Between a robot's curved torso and its fixed arm there is a gap. This part fills it and holds the arm's upper end.

Datum: the seam between the torso's front and rear shells, at 1,088 mm above the floor.
- The torso's side lies 178 mm from the robot's middle at the seam, and 176 mm at 40 mm ahead of it.
- The front shell, 3 mm thick, has two 5.5 mm holes 18 mm ahead of the seam, 12 mm above and below the datum. They are reached from inside.
- The rear shell must slide off backward with the arm in place.
- The arm's flat inner plate lies 192 mm from the middle. It is 4 mm thick, with two 5.2 mm holes 2 mm ahead of the seam, 22 mm above and below the datum.
- Pull on the arm: 30 N.
- It is in plain sight. One piece for both sides, 200 a year.

One face is flat, the other follows the torso, and the pad is only about 14 mm thick. Sintered PA12 makes that directly, holds thread-forming screws well, and takes paint.

It is a disc 76 mm across. Ahead of the seam it lies on the front shell. Behind the seam its face is cut flat at 178.5 mm, so the rear shell slides past with 0.5 mm to spare.

Two screws of 4.2 x 13 mm come from inside the torso, where nobody sees them. After the 3 mm wall they reach 10 mm into holes of 3.3 mm, which end short of the arm's side. Their points take up about 3.5 mm of that, so full thread grips about 6.5 mm. At 30 N the shear round both threads is about 0.17 MPa.

On the flat side two pegs, 5 mm thick and 3.5 mm long, place the arm's plate while the adhesive sets; they end just inside it. Screws and pegs lie evenly above and below the middle, so the same piece, turned over, fits the other side.

The part in OpenSCAD (millimetres):

```openscad
// Shoulder, in its place on the robot's left side: x runs outward from the robot's middle, y backward from the seam and z up from the floor, so the brief's datum is at z = 1088.

$fn = 96;

TORSO_ROW = [1128, 178, 156, 3];  // z, half width, half depth and the power of the curve
WALL = 3;
DRAFT = tan(1.5);  // the halves lean in from the side seam
SEAM = 0.6;   // gap between two shells
BOND = 0.05;  // play between the pad and the front shell
FAR = 700;    // a cut that goes right through
TORSO_Z = [762, 1211];
ARM_X = 192;
SHOULDER = [-2, 1088];  // y and z
SHOULDER_D = 76;
SHOULDER_SCREW = [-18, 12];  // its screws: y, and z each way
ARM_PEG = [5, 3.5];
SHOULDER_PEG_PITCH = 44;
PILOT = 3.3;  // for thread-forming 4.2 screws
LEAD = 0.5;
eps = 0.01;

// How far out the skin is at that y.
function skin(y) =
    let (a = TORSO_ROW[1], b = TORSO_ROW[2], n = TORSO_ROW[3])
    (a - DRAFT * abs(y)) * pow(1 - pow(abs(y) / b, n), 1 / n);

// The way the skin turns there, in degrees round z from +X.
function outward(y, step = 0.01) = -atan((skin(y + step) - skin(y - step)) / (2 * step));

// The floor plan inside the upright walls, on the +X side next to the shoulder.
module plan(wall) {
    offset(delta = -wall)
        polygon([
            [0, -SHOULDER_D],
            for (y = [-SHOULDER_D : SHOULDER_D]) [skin(y), y],
            [0, SHOULDER_D]
        ]);
}

module shoulder_screws(d, depth) {
    y = SHOULDER_SCREW[0];
    for (z = [-1, 1] * SHOULDER_SCREW[1])
        translate([skin(y), y, SHOULDER[1] + z])
            rotate([0, 0, outward(y)])
                translate([-1, 0, 0])
                    rotate([0, 90, 0])
                        cylinder(d = d, h = depth);
}

module arm_peg() {
    r = ARM_PEG[0] / 2;
    h = ARM_PEG[1];
    rotate([0, 90, 0])
        rotate_extrude()
            polygon([[0, -1], [r, -1], [r, h - LEAD], [r - LEAD, h], [0, h]]);
}

difference() {
    translate([ARM_X - 20, SHOULDER[0], SHOULDER[1]])
        rotate([0, 90, 0])
            cylinder(d = SHOULDER_D, h = 20, $fn = 192);

    translate([0, 0, TORSO_Z[0]])
        linear_extrude(FAR)
            plan(-BOND);

    // the rear shell slides past
    translate([0, -SEAM, 0])
        cube([TORSO_ROW[1] + 0.5, FAR + SEAM, 2 * FAR]);

    shoulder_screws(PILOT, 14);
}

for (z = [-1, 1] * SHOULDER_PEG_PITCH / 2)
    translate([ARM_X, SHOULDER[0], SHOULDER[1] + z])
        arm_peg();
```
